Four test-tube racks, 60 N in all, stand on this deck in acid fumes, and spills must stay on top. From the middle of its front edge, rack centres are x ±74, y 250 and 525. Racks are 105 mm wide and 246 mm long over 2 mm end plates, 68 mm wide, which reach 2 mm below their floor. A 19 mm post runs along x = 0 from y 159 to 613, with a 4 mm pin 23 mm behind it; lip seals with 6 mm dovetail feet close its way, and a rubber plug with a tab 16 x 4 mm and 6 mm deep shuts them at each end, y 123 and 649. A 60 x 35 mm rinse block stands at x 11, y 43, with a skirt 1.8 mm thick and 2.8 mm deep hanging round its underside, fittings below: 8 mm elbows at x 0 and 22, y 49, a drain 15 mm across at x 11, y 37, and M4 screws at x -11 and 33, y 43. Clear walls stand on the ends (8 mm) and right edge (9 mm). M4 screws from below hold them at mid-thickness, at x ±104 in the end walls and y 238 and 532 in the right one. Steelwork underneath takes M4 screws at x ±74, y 145, 300, 470, 630 and x ±116, y 245, 440, 635. Allow 30 K of warming. Yearly need: 300, within 340 x 900 mm.

Polypropylene sheet, 13 mm thick, stands the acid, and every cut can be routed from above in one set-up. The deck is 295 x 770 mm.

Its surface is a tray 3 mm deep. The rim is 8 mm wide at the ends, matching the walls there, and 12 mm along the sides. The post's slot, 22 mm wide, lies in a curb as high as the rim, with dovetails for the seals; the rinse block's holes pass through a raised plinth. A spill must fill the tray before it reaches either.

Rack end plates drop into recesses 70.4 mm wide and 3 mm deep, with 45° ramps that draw in a rack set slightly off.

Each screw in the tray has a well for a sealing washer. The pair at y 300 locates the deck. The furthest screw, 335 mm away, shifts 0.335 × 0.138 × 30 = 1.4 mm against steel, so the others have slots with 1.5 mm each way.

The part in CadQuery (millimetres):

```python
"""Deck. Top of the rim at z = 0. The slot and the rinse block's holes lie in islands as high as the rim, and each screw in the tray has a sealing washer."""

from math import radians, tan
import cadquery as cq

CLEAR = {3: 3.4, 4: 4.5, 5: 5.5}
LENGTH = 770
WIDTH = 295
PLATE_T = 13
FLANGE_SCREWS = [(116, y) for y in (245, 440, 635)]
SHELL_SCREWS = [(s * x, y) for s in (1, -1) for x, y in FLANGE_SCREWS]
FLOAT = {4: 3, 5: 4.5}  # a screw's slot is so much longer than wide
RIM, RIM_END, RIM_H, DECK_R = 12, 8, 3, 4
RACK_X = 74
RACK_Y = (250, 525)
RACK_L = 246
RACK_END = (68, 2, 2)
RACKS = [(x, y) for y in RACK_Y for x in (-RACK_X, RACK_X)]
RACK_INSIDE = RACK_L - 2 * RACK_END[1]
LOCATOR, RACK_PLAY = (70.4, 17, 3), 0.5  # recess for a rack's end plate
RAMP, RAMP_TIP = RACK_END[2], 0.5  # 45 degrees on the recess's inner edge, as deep as the end plate reaches
LOCATOR_EDGES = [(x, y + side * (RACK_INSIDE / 2 - RACK_PLAY), side) for x, y in RACKS for side in (-1, 1)]
DECK_SCREWS = [(x, y) for x in (-RACK_X, RACK_X) for y in (145, 300, 470, 630)]  # under the racks
DECK_FIXED = DECK_SCREWS[1::4]
SEAL_WELL = (16.5, 5.5)
SLOT_W, CURB_W, PIN_WAY = 22, 42, 16  # the slot's curb is as high as the rim, and its far end leaves room for the stop pin
LIP_X = 16
DOVETAIL = 6
DOVETAIL_ANGLE = 76
LIP_GRIP = 0.2
LIP_SPARE = 40
SLOT_END_T, SLOT_END_TAB, SLOT_END_IN = 4, (16, 6), 4
RINSE_AT, RINSE_SIZE, RINSE_R = (11, 43), (60, 35, 134), 8
SKIRT = (1.8, RIM_H - 0.2)
PLINTH_PLAY = 0.2
WELLS = [(-11, 6), (11, 6)]
OUTLET = (0, -6)
RINSE_SCREWS = [(-22, 0), (22, 0)]
BLOCK_Y = (116, 656)
BUFFER_H = 3
SLED_L = 80
POST_ENDS = (BLOCK_Y[0] + BUFFER_H + SLED_L / 2, BLOCK_Y[1] - BUFFER_H - SLED_L / 2)
LANE_Y, TRAVEL = sum(POST_ENDS) / 2, POST_ENDS[1] - POST_ENDS[0]
LIP_L = TRAVEL + 2 * LIP_SPARE
END_T = 8
BACK_T = 9
BACK_X = WIDTH / 2 - BACK_T
END_Y = (END_T / 2, LENGTH - END_T / 2)
SILL_X = (-104, 104)
RIDGE_Y = (238, LENGTH - 238)


def shifted(points, by):
    return [(x + by[0], y + by[1]) for x, y in points]


def block(x, y, z, radius=0):
    """A box between three pairs of coordinates, its upright edges rounded."""
    box = cq.Workplane("XY", origin=(min(x), min(y), min(z))).box(
        abs(x[1] - x[0]), abs(y[1] - y[0]), abs(z[1] - z[0]), centered=False
    )
    return box.edges("|Z").fillet(radius) if radius else box


def span(size, middle=0):
    return middle - size / 2, middle + size / 2


def holes(points, d, depth, z=0):
    """Holes going down from that height."""
    return cq.Workplane("XY", origin=(0, 0, z)).pushPoints(points).circle(d / 2).extrude(-depth)


GROOVE_MOUTH = DOVETAIL - 2 * RIM_H / tan(radians(DOVETAIL_ANGLE))
LIP_GROOVE = [(LIP_X + x, z) for x, z in ((-GROOVE_MOUTH / 2, 0), (-DOVETAIL / 2, -RIM_H), (DOVETAIL / 2, -RIM_H), (GROOVE_MOUTH / 2, 0))]
SLOT_ENDS = span(LIP_L - 2 * SLOT_END_IN, LANE_Y)
DECK_SLOTS = [p for p in DECK_SCREWS + SHELL_SCREWS if p not in DECK_FIXED]
SILL_SCREWS = [(x, y) for y in END_Y for x in SILL_X] + [(BACK_X + BACK_T / 2, y) for y in RIDGE_Y]


def float_slots(points, d):
    """Slots along y for screws of that size, down through a plate."""
    return cq.Workplane("XY").pushPoints(points).slot2D(FLOAT[d] + CLEAR[d], CLEAR[d], 90).extrude(-PLATE_T)


def lane(width):
    """The track of the post and of the stop pin behind it."""
    return (
        cq.Workplane("XY", origin=(0, LANE_Y + PIN_WAY / 2, 0))
        .slot2D(TRAVEL + PIN_WAY + width, width, 90)
        .extrude(-PLATE_T)
    )


def plinth(z, at=(0, 0)):
    inset = SKIRT[0] + PLINTH_PLAY
    return block(span(RINSE_SIZE[0] - 2 * inset, at[0]), span(RINSE_SIZE[1] - 2 * inset, at[1]), z, RINSE_R - inset)


groove = cq.Workplane("XZ", origin=(0, LANE_Y, 0)).polyline(LIP_GROOVE).close().extrude(LIP_L / 2, both=True)

part = (
    block(span(WIDTH), (0, LENGTH), (-PLATE_T, 0), DECK_R)
    .cut(block(span(WIDTH - 2 * RIM), (RIM_END, LENGTH - RIM_END), (-RIM_H, 0), 2.5))
    .union(block(span(CURB_W), span(LIP_L, LANE_Y), (-RIM_H, 0)))
    .union(plinth((-RIM_H, 0), at=RINSE_AT))
    .cut(lane(SLOT_W))
    .cut(groove)
    .cut(groove.mirror("YZ"))
)
for y in SLOT_ENDS:
    part = part.cut(block(span(SLOT_END_TAB[0] - 2 * LIP_GRIP), span(SLOT_END_T - 2 * LIP_GRIP, y), (-SLOT_END_TAB[1], 0), 1.6))

floor = (-RIM_H - LOCATOR[2], 0)
for x in (-RACK_X, RACK_X):
    part = part.cut(block(span(LOCATOR[0], x), span(LOCATOR[1], sum(RACK_Y) / 2), floor))

ramp_depth = RAMP + RAMP_TIP / 2
ramp = (
    cq.Workplane("XY", origin=(0, 0, -RIM_H - ramp_depth))
    .slot2D(RACK_END[0] + RAMP_TIP, RAMP_TIP)
    .workplane(offset=ramp_depth)
    .slot2D(RACK_END[0] + 2 * (RAMP + RAMP_TIP), 2 * (RAMP + RAMP_TIP))
    .loft(ruled=True)
)
for x, y, side in LOCATOR_EDGES:
    part = part.cut(block(span(LOCATOR[0], x), (y, y + side * LOCATOR[1]), floor, 2.2))
    part = part.cut(ramp.translate((x, y + side * RAMP_TIP, 0)))

part = (
    part.cut(holes(shifted(WELLS, RINSE_AT), 9, PLATE_T))
    .cut(holes(shifted([OUTLET], RINSE_AT), 16, PLATE_T))
    .cut(holes(shifted(RINSE_SCREWS, RINSE_AT) + SILL_SCREWS + DECK_FIXED, CLEAR[4], PLATE_T))
    .cut(holes(DECK_SCREWS + SHELL_SCREWS, *SEAL_WELL, z=-RIM_H))
    .cut(float_slots(DECK_SLOTS, 4))
)

result = part
```
